On a pipe gripper's back plate, each lower claw pair swings on a boss, a tube of 55 mm outside diameter lying sideways. Its axis is 88 mm in front of the plate's face and 93 mm above the plate's middle; the plate reaches 145 mm above its middle. Two supports, one near each end of the boss, tie it to the plate. Design the inner one. The boss is 131 mm long and lies midway between two claws, whose inner faces are 135 mm apart; your part must keep 5 mm from them. Its share of the load is up to 10 kN parallel to the plate, up or down, and 14 kN pulling straight away from it. The boss is fitted after your part, from the front. Wet and knocked about. 80 a year.

A tapering upright rib does this with one cut plate. The 10 kN acts 88 mm out, which makes 0.88 kN m at the plate. A root 80 mm high and 15 mm thick takes that at 55 MPa, and the straight pull adds 12. S355 has ample margin, and the weld to the plate has a long root to run along. Set 6 mm in from the boss's end, the rib keeps 8 mm from the claw.

Toward the boss the load's lever shrinks, so the rib narrows. The front ends in a hollow of 55 mm diameter that reaches round the back of the boss for about 115 degrees. The boss can then be laid in from the front, finds its own place, and gets a weld along both edges of the saddle. A closed hole would have to be threaded over it from the end.

It is laser cut from plate, with no machining; the boss is bored after welding.

The part in build123d (millimetres):

```python
"""Inner rib."""

from math import acos, atan2, cos, degrees, dist, radians, sin
from build123d import *

CLAW_PIVOT = (88, 93)
CLAW_BOSS_D = 55
RIB_T = 15
RIB_HALF = 20


def polar(r, angle, centre=(0, 0)):
    return (centre[0] + r * cos(radians(angle)), centre[1] + r * sin(radians(angle)))


def wrapped(*corners):
    """A face whose outline runs anticlockwise through corners (x, y) and round circles (x, y, r); a negative r is hollow."""
    circles = [(*c, 0)[:3] for c in corners]
    normals = [degrees(atan2(b[1] - a[1], b[0] - a[0]) - acos((a[2] - b[2]) / dist(a[:2], b[:2]))) for a,
               b in zip(circles, circles[1:] + circles[:1])]
    edges = []
    for k, (x, y, r) in enumerate(circles):
        come, go, after = normals[k - 1], normals[k], circles[(k + 1) % len(circles)]
        if r:
            sweep_angle = (go - come) % 360 if r > 0 else -((come - go) % 360)
            edges.append(Edge.make_three_point_arc(*(polar(r, come + sweep_angle * f, (x, y)) for f in (0, 0.5, 1))))
        edges.append(Edge.make_line(polar(r, go, (x, y)), polar(after[2], go, after[:2])))
    return Face(Wire(edges))


def holes(d, places):
    with Locations(*places):
        Circle(d / 2, mode=Mode.SUBTRACT)


def rib(*below):
    """Carries a claw boss in a saddle."""
    out, up = CLAW_PIVOT
    with BuildPart() as part:
        with BuildSketch():
            add(wrapped(*below, (out, up + RIB_HALF), (0, up + RIB_HALF + 15)))
            holes(CLAW_BOSS_D, [CLAW_PIVOT])
        extrude(amount=RIB_T)
    return part.part


result = rib((0, CLAW_PIVOT[1] - RIB_HALF - 25), (CLAW_PIVOT[0], CLAW_PIVOT[1] - RIB_HALF))
```
